This gear drives the servo's output and so carries the highest tooth load of the free-running gears. It turns on a fixed 1 mm steel pin. From its wheel's underside, in mm:

- Below, another gear's end face at -0.03.
- Driver: 11 teeth, module 0.25, 25 degrees, no shift, 3.3 over the tips, 5.65 away, up to 2.37. Step 35:11.
- Driven: the output wheel, 21 teeth, module 0.4, 25 degrees, 9.06 over the tips, on the driver's axis, from 2.4 to 6.5. Step 3:1; it is cut to suit your pinion.
- Above, the cover's face at 6.59, at the end of a hole 4.4 wide round the pin.
- Backlash 0.03 in both meshes.

At stall the output teeth are pressed with 39 N. Speed is 300 rpm, greased, in rooms that may be damp. One per servo, a million servos a year.

The 39 N settle the pinion. A 3:1 step gives 7 teeth of module 0.4; they are shifted by 0.3 to thicken their feet, and the roots are fully rounded. The root radius is 5.65 - 4.53 - 0.06 = 1.06 mm, which leaves a rim of 0.54 mm round the bore.

The teeth stop 0.5 mm short of the top. From there a plain hub, 2 mm across, runs on to 6.5 mm, so that only this small face can rub on the cover and the teeth stay off it. That still leaves 3.6 mm of tooth in contact.

The wheel has 35 teeth and is 2.1 mm thick, 0.3 mm clear of the output wheel above.

Wheel, pinion and hub are one PA6 moulding with a bore of 1.03 mm. Three gates lie in wells, so their torn pips don't stand out under the wheel. In damp nylon, long stalls remain the risk, to be tested.

The model, in build123d:

```python
"""Gear 3."""

import math
from collections import namedtuple
from build123d import *

BORE_LEAD_IN = 0.12
PIN_X, OUTPUT_X, MOTOR_X = 0, 5.65, -5.55
Mesh = namedtuple("Mesh", "module pressure_angle face teeth tips shift")
MESHES = (  # from the motor to the output
    Mesh(0.2, 20, 0.6, (9, 47), (2.36, 9.48), 0.55),
    Mesh(0.2, 20, 0.9, (11, 45), (2.72, 9.36), 0.2),
    Mesh(0.25, 25, 2.1, (11, 35), (3.3, 8.94), 0),
    Mesh(0.4, 25, 4.1, (7, 21), (3.78, 9.06), 0.3),
)
PINION, WHEEL = 0, 1
FACES = [mesh.face for mesh in MESHES]
TIP_CLEARANCE, BACKLASH = 0.06, 0.03
RUN_PLAY = 0.03  # of bores and journals, whose ground core pins and cavities hold 0.01
STACK_GAP = 0.03
WHEEL_GAP = 0.3  # more than two wheels can float and tilt toward each other
FIRST_WHEEL_Z = 15.15
WHEEL_Z = [FIRST_WHEEL_Z + sum(FACES[:k]) + k * WHEEL_GAP for k in range(4)]
OUTPUT_TOP = WHEEL_Z[3] + FACES[3]
PINION_TOPS = (WHEEL_Z[2] - STACK_GAP, WHEEL_Z[3] - STACK_GAP, OUTPUT_TOP)  # of gears 1 to 3
AXES_X = (MOTOR_X, PIN_X, OUTPUT_X, PIN_X, OUTPUT_X)  # motor pinion, gears 1 to 3, output
PIN_D = 1
THRUST_HUB_D, THRUST_HUB_H = 2, 0.5  # on gear 3: keeps its teeth off the cover, and their cavity under ten times a gap's width
GATE_WELL_D, GATE_WELL_DEPTH, GATE_D, GATE_PIP = 1.4, 0.25, 0.4, 0.15  # wells under the wheels hide the pips of the torn gates
WHEEL_GATES_R = 2.6
WHEEL_GATES = 3
UP = (Align.CENTER, Align.CENTER, Align.MIN)
DOWN = (Align.CENTER, Align.CENTER, Align.MAX)


def polar(radius, degrees):
    return radius * math.cos(math.radians(degrees)), radius * math.sin(math.radians(degrees))


def tip_radius(stage, member):
    return MESHES[stage].tips[member] / 2


def involute(angle):
    return math.tan(angle) - angle


def gear_outline(stage, member, z=0):
    """Involute teeth with full-round roots, of a mesh's pinion or wheel at height z, with the middle of one tooth on +x."""
    mesh = MESHES[stage]
    teeth, angle = mesh.teeth[member], math.radians(mesh.pressure_angle)
    centres = abs(AXES_X[stage + 1] - AXES_X[stage])
    base_r = mesh.module * teeth / 2 * math.cos(angle)
    tip_r, root_r = tip_radius(stage, member), centres - tip_radius(stage, 1 - member) - TIP_CLEARANCE
    working = math.acos(mesh.module * sum(mesh.teeth) / 2 * math.cos(angle) / centres)
    shifts = (sum(mesh.teeth) * (involute(working) - involute(angle)) - BACKLASH / mesh.module) / (2 * math.tan(angle))
    shift = mesh.shift if member == PINION else shifts - mesh.shift

    def obliquity(radius):
        return math.acos(min(base_r / radius, 1))

    def half_tooth(radius):
        return (math.pi / 2 + 2 * shift * math.tan(angle)) / teeth + involute(angle) - involute(obliquity(radius))

    def flank(radius, side, tooth):
        return polar(radius, tooth * 360 / teeth + side * math.degrees(half_tooth(radius)))

    foot_r = root_r
    for _ in range(10):  # where an arc through the root's floor is tangent to both flanks
        half_gap = math.pi / teeth - half_tooth(foot_r)
        foot_r = root_r / (math.cos(half_gap) - math.sin(half_gap) * math.tan(math.pi / 4 - (half_gap + obliquity(foot_r)) / 2))
    start_r = max(base_r, foot_r)
    radii = [start_r + (tip_r - start_r) * share for share in (0, 0.15, 0.4, 0.7, 1)]
    with BuildSketch(Plane.XY.offset(z)) as plan:
        with BuildLine():
            for k in range(teeth):
                for side in (1, -1):
                    Spline([flank(radius, side, k) for radius in radii])
                ThreePointArc(flank(tip_r, -1, k), polar(tip_r, k * 360 / teeth), flank(tip_r, 1, k))
                ThreePointArc(flank(start_r, 1, k), polar(root_r, (k + 0.5) * 360 / teeth), flank(start_r, -1, k + 1))
        make_face()
    return plan.sketch


def gate_well():
    with BuildPart() as well:
        Cone(GATE_WELL_D / 2, GATE_WELL_D / 2 - GATE_WELL_DEPTH / 2, GATE_WELL_DEPTH, align=UP)
        with Locations((0, 0, GATE_WELL_DEPTH)):
            Cone(GATE_D / 2, GATE_D / 2 + GATE_PIP / 3, GATE_PIP, align=DOWN, mode=Mode.SUBTRACT)
    return well.part


stage = 2
shaft_d = PIN_D
hub = THRUST_HUB_H

height = PINION_TOPS[stage] - WHEEL_Z[stage]
with BuildPart() as gear:
    extrude(gear_outline(stage, WHEEL), amount=FACES[stage], dir=(0, 0, 1))
    extrude(gear_outline(stage + 1, PINION, FACES[stage]), amount=height - hub - FACES[stage], dir=(0, 0, 1))
    if hub:
        Cylinder(THRUST_HUB_D / 2, height, align=UP)
    Cylinder((shaft_d + RUN_PLAY) / 2, height, align=UP, mode=Mode.SUBTRACT)
    Cone(shaft_d / 2 + BORE_LEAD_IN, shaft_d / 2, BORE_LEAD_IN, align=UP, mode=Mode.SUBTRACT)
    with PolarLocations(WHEEL_GATES_R, WHEEL_GATES):
        add(gate_well(), mode=Mode.SUBTRACT)

result = gear.part
```
